Link between the yaw and roll motors of a drone's camera gimbal. Datum: the camera's centre, with the roll axis along y (aft) and z up; millimetres.

- Yaw motor above, axis at y 6: its shaft end points down from a face at z 22, 3.6 across, 2 long, with a flat 1.3 from the axis and an M1.4 thread.
- Roll motor: base against a face at y 21.1, 12.4 across with a flat 5.7 from the axis and an M1.4 thread. Its lead and plug stay on.
- The yoke on the roll motor turns 35° each way and must be stopped at 40°. Its two side horns lie at x 6.4 to 8.2, 1.6 high, and end at y 19.7.
- Ahead of the roll motor, camera and yoke sweep up to z 17.5.
- The hanger turns 35° each way about the yaw axis and must be stopped at 40°. Two fixed pins, 2 across, pass beside that axis at radius 8.6, 65.5° to either side of straight aft, down to z 20.6; the hanger must meet them as its yaw stops.
- Load: 1.7 N in a landing; motor torque 5 mN m.
- 100,000 a year.

Any bending here shows in the picture, and there is little height to work with: the sweep ends at z 17.5 and the motor's face is at 22. I use nylon with 30% glass, injection moulded, for stiffness in thin sections.

The shape is an L. The riser behind the roll motor is 1 mm thick and 9 mm wide, with a flange along each edge to give it depth. The top arm runs forward to the yaw motor, narrowing from 9 to 6.4 mm. Three ribs on it rise to z 21.6. They stiffen the arm, and the outer two meet the fixed pins with 1 mm of overlap, so they serve as yaw stops too.

Both motors sit in seats with flats, so one central screw each is enough. The roll seat has a notch open at its rim for the lead. Two lugs beside it reach forward to y 18.3 and catch the yoke's horns at 40°.

The mould opens along the roll axis; a slide from above forms the arm and the yaw seat.

CAD program (CadQuery, mm):

```python
"""Hanger."""

import math
import cadquery as cq

WALL = 1.0
DRAFT = 0.7
TAPER = 1
LEAD_IN = 0.3  # chamfer at the mouth of a close fit
SIDES = (1, -1)
YAW_Y = 6
PAN_BASE_D = 12.4
PAN_FLAT = 5.7
PAN_LENGTH = 5.5
SPIGOT_D, SPIGOT_FLAT, SPIGOT_LENGTH, PAN_WEB = 3.6, 1.3, 2, 0.9
ROLL_FACE, YAW_FACE, HANGER_HALF, HANGER_RIBS_X = 15.6, 22, 4.5, (-2.2, 0, 2.2)
ROLL_RANGE = 35
OVERRUN = 5
ROLL_HORN = (6.4, 8.2, 0.8)


def keyed(plane, d, flat, z0, z1):
    """A round seat with one flat, on its +y side."""
    x = math.sqrt((d / 2) ** 2 - flat**2)
    return (
        cq.Workplane(plane)
        .workplane(offset=z0)
        .moveTo(-x, flat)
        .threePointArc((0, -d / 2), (x, flat))
        .close()
        .extrude(z1 - z0)
    )


def keyed_seat(plane, d, flat, depth):
    """A keyed seat that opens at the plane and runs along its normal, with a lead-in all round, over its flat too."""
    over = LEAD_IN + 0.1
    opening = cq.Workplane(plane).workplane(offset=-0.1)
    mouth = opening.circle(d / 2 + over).extrude(over + 0.1, taper=45)
    slope = (
        opening.moveTo(0, (flat - d) / 2)
        .rect(2 * (d + over), d + flat + 2 * over)
        .extrude(over + 0.1, taper=45)
    )
    return keyed(plane, d, flat, -0.1, depth).union(mouth.intersect(slope))


HANGER_BACK, HANGER_UNDER = ROLL_FACE + PAN_LENGTH, YAW_FACE - SPIGOT_LENGTH - 0.1 - PAN_WEB


def make_hanger():
    arm_top, back = HANGER_UNDER + 1.2, HANGER_BACK + WALL
    inner, outer, half = ROLL_HORN
    rear = cq.Workplane("XZ", origin=(0, back, 0))
    front = cq.Workplane("XZ", origin=(0, HANGER_BACK, 0))

    # Riser with the roll motor's seat, and the stops that the yoke's horns meet
    hanger = rear.circle(PAN_BASE_D / 2 + 1.05).extrude(WALL + 1, taper=TAPER)
    hanger = hanger.union(rear.moveTo(0, arm_top / 2).rect(2 * HANGER_HALF, arm_top).extrude(WALL))
    hanger = hanger.union(
        front.pushPoints([(s * (HANGER_HALF - 0.45), (HANGER_UNDER + 6.5) / 2) for s in SIDES])
        .rect(0.9, HANGER_UNDER - 5.5)
        .extrude(2.6)
    )
    stop_length = WALL + 2.8
    spread = 2 * stop_length * math.tan(math.radians(DRAFT))
    stop = (
        rear.moveTo(-(inner + 0.2 + outer) / 2, half + 1.1)
        .rect(outer - inner - 0.2 + spread, 2.2 + spread)
        .extrude(stop_length, taper=DRAFT)
        .rotate((0, 0, 0), (0, 1, 0), ROLL_RANGE + OVERRUN)
    )
    hanger = hanger.union(stop).union(stop.mirror("YZ"))

    pan_face = cq.Plane(origin=(0, HANGER_BACK - 1, 0), xDir=(-1, 0, 0), normal=(0, 1, 0))
    hanger = hanger.cut(keyed_seat(pan_face, PAN_BASE_D + 0.1, PAN_FLAT + 0.05, 1))
    hanger = hanger.cut(keyed(pan_face, PAN_BASE_D + 0.7, PAN_FLAT + 0.35, -2, 0))
    # Open to the seat's rim, so that a motor goes in with its lead and plug on
    lead_notch = (
        cq.Workplane("XZ", origin=(0, back + 0.5, 0))
        .moveTo(0, -PAN_BASE_D / 2 - 0.5)
        .rect(2, 3)
        .extrude(WALL + 2)
    )
    hanger = hanger.cut(lead_notch).cut(rear.circle(0.8).extrude(WALL))

    # Top arm with the socket for the yaw motor
    arm = (
        cq.Workplane("XZ", origin=(0, HANGER_BACK, 0))
        .moveTo(0, (HANGER_UNDER - 0.4 + arm_top) / 2)
        .rect(2 * HANGER_HALF, arm_top - HANGER_UNDER + 0.4)
        .workplane(offset=HANGER_BACK - YAW_Y - 1.5)
        .moveTo(0, (HANGER_UNDER + arm_top) / 2)
        .rect(2 * 3.2, arm_top - HANGER_UNDER)
        .loft(ruled=True)
    )
    yaw_axis = cq.Workplane("XY", origin=(0, YAW_Y, HANGER_UNDER))
    socket = yaw_axis.circle(3.3).extrude(YAW_FACE - HANGER_UNDER, taper=TAPER)
    ribs = (
        cq.Workplane("XY", origin=(0, 0, arm_top))
        .pushPoints([(x, (YAW_Y + 1.6 + HANGER_BACK) / 2) for x in HANGER_RIBS_X])
        .rect(1, HANGER_BACK - YAW_Y - 1.6)
        .extrude(YAW_FACE - 0.4 - arm_top, taper=DRAFT)
    )
    hanger = hanger.union(arm).union(socket).union(ribs)

    yaw_face = cq.Plane(origin=(0, YAW_Y, YAW_FACE), xDir=(-1, 0, 0), normal=(0, 0, -1))
    spigot_seat = keyed_seat(
        yaw_face, SPIGOT_D + 0.08, SPIGOT_FLAT + 0.04, YAW_FACE - HANGER_UNDER - PAN_WEB
    )
    return hanger.cut(spigot_seat).cut(yaw_axis.circle(0.8).extrude(YAW_FACE - HANGER_UNDER))


result = make_hanger()
```
